- The crew tower on the deck of a model research submarine. It should read as manned, with windows all round and the widest view ahead.
- Heights are from the hull's axis; the tower's own axis is upright and crosses it.
- Below: it stands on a cylindrical hull 170 mm across.
- Above: a lid 85 mm across seats at height 140, with a spigot 77.4 mm across that reaches 5 mm down inside.
- An M4 spindle on the tower's axis draws the lid down and clamps this part to the hull by hand force.
- It fills and empties through two 12 mm holes in the hull's crown, 22 mm ahead of and behind its axis. No pool of water should stay inside when the boat is lifted out.
- Fresh water, no pressure. A single piece is needed.

A round tube that ends in a saddle, with openings on four sides, is awkward to hold for machining and is wanted once, so it is printed in nylon powder and sprayed. The 78 mm bore gives the lid's spigot 0.3 mm all round. A 3 mm wall makes it 84 mm across, just inside the lid's rim. The foot is cut to the hull's 85 mm radius, so the spindle's pull presses it down all round and it needs no screws of its own.

The windows are 15 mm holes at height 115, and the front one is widened to a 28 mm slot. Their tops stay 12.5 mm below the lid's spigot.

Inside, the hull falls away from its crown to height 75.5 at both sides, where water cannot reach the crown's holes. A 3 mm weep hole each side at height 80 drains these gutters to the last 3 mm.

CAD program (FreeCAD, mm):

```python
"""Tower."""

import FreeCAD as App
import Part
from FreeCAD import Vector

HULL_R = 85
TOWER_R, TOWER_WALL, TOWER_TOP, PORT_D, PORT_Z = 42, 3, 140, 15, 115
FRONT_PORT_W, WEEP_D, WEEP_Z = 28, 3, 80

base = Vector(0, 0, TOWER_TOP - HULL_R)
tower = Part.makeCylinder(TOWER_R, HULL_R, base)
tower = tower.cut(Part.makeCylinder(TOWER_R - TOWER_WALL, HULL_R, base))

hull = Part.makeCylinder(HULL_R, 4 * TOWER_R, Vector(0, 0, -2 * TOWER_R))
hull.rotate(Vector(0, 0, 0), Vector(0, 1, 0), 90)
tower = tower.cut(hull)

# four ports
side_ports = Part.makeCylinder(
    PORT_D / 2, 4 * TOWER_R, Vector(0, -2 * TOWER_R, PORT_Z), Vector(0, 1, 0)
)
back_port = Part.makeCylinder(
    PORT_D / 2, 2 * TOWER_R, Vector(0, 0, PORT_Z), Vector(1, 0, 0)
)
tower = tower.cut(side_ports).cut(back_port)

# the front one is wider
r = PORT_D / 2
y = FRONT_PORT_W / 2 - r
a = Vector(0, -y, PORT_Z - r)
b = Vector(0, y, PORT_Z - r)
c = Vector(0, y, PORT_Z + r)
d = Vector(0, -y, PORT_Z + r)
slot = Part.Wire([
    Part.LineSegment(a, b).toShape(),
    Part.Arc(b, Vector(0, y + r, PORT_Z), c).toShape(),
    Part.LineSegment(c, d).toShape(),
    Part.Arc(d, Vector(0, -y - r, PORT_Z), a).toShape(),
])
tower = tower.cut(Part.Face(slot).extrude(Vector(-2 * TOWER_R, 0, 0)))

# weep holes at its foot
weep_holes = Part.makeCylinder(
    WEEP_D / 2, 4 * TOWER_R, Vector(0, -2 * TOWER_R, WEEP_Z), Vector(0, 1, 0)
)
tower = tower.cut(weep_holes)

result = tower.removeSplitter()
Part.show(result)
```
